The cutting deck of a slope mower carries the engine and houses the blade. Datum: crankshaft axis and deck top.

- Engine: 88 mm pilot; three M8 bolts on a 203 mm circle, one straight behind.
- Blade: 550 mm, its underside 79 mm down; the sides must cover it.
- Alternator: axis 207 mm behind, sliding 10 forward and 15 back; 20 mm shaft; M8 feet 30 ahead of its axis and 89 to each side.
- Four welded hangers with 24 × 6 mm tabs, 189 behind and 91 ahead, centred 224.5 out.
- A frame welded under the top stiffens it for the engine: a 20 × 40 × 2 mm cross tube and two ribs 40 mm deep, with two stays, an engine pad and the rear flaps' stop.
- Two flap rods on M6 bolts, 340 behind and 353 ahead, 19 down.
- Two M6 clinch nuts for cable clips, 160 and 80 behind, 174 to the right.
- Chassis walls 592 mm apart, with a 4 mm doubler inside each at the rear, which the deck rises between at high cuts; 800 mm of length.
- Thrown stones and wet grass; 600 a year, without large press tools.

A drawn shell would need the large tool that is ruled out. One 3 mm S235 blank, laser-cut and folded on a brake, gives the top, both sides and both end lips.

The deck is 576 mm wide outside, which leaves 8 mm to each chassis wall and 4 mm to each doubler. Inside it is 570 mm, 10 mm clear of the blade tips. The skirts reach 94 mm below the top, 15 mm lower than the blade.

Front and rear edges turn down at 45 degrees in 27 mm lips. These stiffen the open ends.

The alternator's feet have 34 × 9 mm slots, which are the bolt clearance plus 25 mm of belt travel. A 49 × 24 mm slot passes its shaft.

Slots of 24.3 × 6.3 mm take the hanger tabs, so the hangers place themselves for welding. The engine's pilot hole has 0.5 mm of play.

The model, in CadQuery:

```python
"""Deck. About the crankshaft, with its top at z = 0."""

from math import cos, radians
import cadquery as cq

SIDES = (-1, 1)  # right, left
LINK_T, PIVOT_X = 6, (23, 303)
ARM_L = 204
ARM_DROOP = 27
HANGER_Y = 221.5
DECK_T, DECK_Z, DECK_HALF, DECK_REAR, DECK_FRONT, SKIRT_Z, LIP_L = 3, 184, 288, -314, 396, 90, 27
FLAP_ROD_X = (-310, 383)
FLAP_ROD_Z = 165
ENGINE_X, ENGINE_PCD, ENGINE_PILOT = 30, 203, 88
ALTERNATOR_X = -177
ALTERNATOR_EARS = (30, 89)
BELT_SLACKEN, BELT_TAKE_UP = 10, 15  # the alternator's slide forward and back; fully back, with the deck at its highest, it is 4 clear of the chassis behind it
HANGER_TAB = 24
CLIP_X = (-130, -50)
CLIP_Y = -190
CLIP_REACH = 16
CLEAR = {3: 3.4, 4: 4.5, 5: 5.5, 6: 6.6, 8: 9, 10: 11, 14: 14.5, 20: 20.5}
CLINCH = {4: (5.4, 7.9, 2), 6: (8.7, 11, 4)}  # shank, body, height

DECK_PINS_X = [x + ARM_L * cos(radians(180 + ARM_DROOP)) for x in PIVOT_X]

rear, front, flat = DECK_REAR - ENGINE_X, DECK_FRONT - ENGINE_X, DECK_HALF - 2 * DECK_T
length, alternator, travel = front - rear, ALTERNATOR_X - ENGINE_X, BELT_SLACKEN + BELT_TAKE_UP
middle = (rear + front) / 2
bend_z = -2 * DECK_T  # the bends' axes
skirt_bottom = SKIRT_Z - DECK_Z

# left skirt: the bend, then the sheet below it
skirt_bend = (
    cq.Workplane("XZ", origin=(0, flat, 0))
    .moveTo(middle, -DECK_T / 2)
    .rect(length, DECK_T)
    .revolve(90, (front, bend_z), (rear, bend_z))
)
skirt = (
    cq.Workplane("XZ", origin=(0, DECK_HALF, 0))
    .polyline([
        (rear, bend_z),
        (front, bend_z),
        (front, skirt_bottom),
        (rear - 10, skirt_bottom),
        (rear - 10, bend_z - 10),
    ])
    .close()
    .extrude(DECK_T)
    .edges("|Y and <Z")
    .fillet(10)
    .edges(cq.selectors.NearestToPointSelector((rear - 10, DECK_HALF - DECK_T / 2, bend_z - 10)))
    .fillet(4)
    .union(skirt_bend)
)

# front lip, folded down by 45 degrees
lip = 2 * flat - 2 * DECK_T
lip_bend = (
    cq.Workplane("YZ", origin=(front, 0, 0))
    .moveTo(0, -DECK_T / 2)
    .rect(lip, DECK_T)
    .revolve(45, (0, bend_z), (1, bend_z))
)
front_lip = (
    cq.Workplane("XY")
    .box(LIP_L, lip, DECK_T, centered=(False, True, False))
    .edges("|Z and >X")
    .fillet(3)
    .translate((front, 0, -DECK_T))
    .rotate((front, 0, bend_z), (front, 1, bend_z), 45)
    .union(lip_bend)
)

deck = (
    cq.Workplane("XY")
    .moveTo(middle, 0)
    .rect(length, 2 * flat)
    .extrude(-DECK_T)
    .union(skirt)
    .union(skirt.mirror("XZ"))
    .union(front_lip)
    .union(front_lip.mirror("YZ", (middle, 0, 0)))
)

# engine
deck = (
    deck.pushPoints([(0, 0)])
    .circle(ENGINE_PILOT / 2 + 0.25)
    .cutBlind(-DECK_T)
    .polarArray(ENGINE_PCD / 2, 60, 360, 3)
    .circle(CLEAR[8] / 2)
    .cutBlind(-DECK_T)
)

# the alternator slides to tension the belt
slide_x = alternator + BELT_SLACKEN - travel / 2
feet = (
    cq.Workplane("XY")
    .pushPoints([(slide_x + ALTERNATOR_EARS[0], s * ALTERNATOR_EARS[1]) for s in SIDES])
    .rect(CLEAR[8] + travel, CLEAR[8])
    .extrude(-DECK_T)
    .edges("|Z")
    .fillet(1)
)
deck = (
    deck.pushPoints([(slide_x, 0)])
    .slot2D(24 + travel, 24)
    .cutBlind(-DECK_T)
    .cut(feet)
)

# for the hangers' tabs, and the clips' clinch studs
deck = (
    deck.pushPoints([(x - ENGINE_X, s * (HANGER_Y + LINK_T / 2)) for x in DECK_PINS_X for s in SIDES])
    .rect(HANGER_TAB + 0.3, LINK_T + 0.3)
    .cutBlind(-DECK_T)
    .pushPoints([(x - ENGINE_X, CLIP_Y + CLIP_REACH) for x in CLIP_X])
    .circle(CLINCH[6][0] / 2)
    .cutBlind(-DECK_T)
)

# flap rods, through both skirts
rods = (
    cq.Workplane("XZ", origin=(0, DECK_HALF, 0))
    .pushPoints([(x - ENGINE_X, FLAP_ROD_Z - DECK_Z) for x in FLAP_ROD_X])
    .circle(CLEAR[6] / 2)
    .extrude(2 * DECK_HALF)
)

result = deck.cut(rods)
```
